- Spacer that joins the two bearing plates of a gauge movement, 7.0 mm apart.
- Plates: 0.8 thick, with 1.5 mm holes; the joint is permanent.
- Room beyond the plates: 1.4 mm in front, 6.5 behind.
- Second duty, at one of the two positions: it stops the gear sector while the movement is put together. The column's centre is 7.65 mm from the sector's pivot. The sector's spoke is 2.4 wide, and at zero its midline lies 23.7° from the line to the column. It must stop 2 to 8° below zero; at 9° the teeth part.
- Load: only a light hairspring.
- Quantity: 400,000 a year, two per gauge.

The stop settles the diameter. At 2.5 mm, column and half spoke add up to 1.25 + 1.2 = 2.45, and asin(2.45 / 7.65) = 18.7°. The spoke therefore rests 5° below zero, in the middle of the allowed range.

The body is 7.0 long between square shoulders, each 0.5 wide, which set the plates' distance. A 1.5 tenon at each end passes through its plate and is staked to a head 2.2 across and 0.4 high, well within the 1.4 in front.

Both ends are alike, so the piece can't be fitted the wrong way round. It is cold headed from C260 brass: the tenons are extruded from the slug without waste. Going from 2.5 to 1.5 takes 1 - (1.5 / 2.5)² = 64% off their section, which leaves the brass hard and apt to crack when staked, so the blanks must be annealed after heading.

The model, in FreeCAD:

```python
"""Column."""

import FreeCAD as App
import Part
from FreeCAD import Vector

STAKE_H = 0.4
PLATE_T = 0.8
PLATE_GAP = 7
COLUMN_D, TENON_D, TENON_HEAD = 2.5, 1.5, 2.2

sections = [
    (TENON_HEAD, STAKE_H),
    (TENON_D, PLATE_T),
    (COLUMN_D, PLATE_GAP),
    (TENON_D, PLATE_T),
    (TENON_HEAD, STAKE_H),
]

z = -PLATE_T - STAKE_H
cylinders = []
for diameter, height in sections:
    cylinders.append(Part.makeCylinder(diameter / 2, height, Vector(0, 0, z)))
    z += height

result = cylinders[0].multiFuse(cylinders[1:]).removeSplitter()
Part.show(result)
```
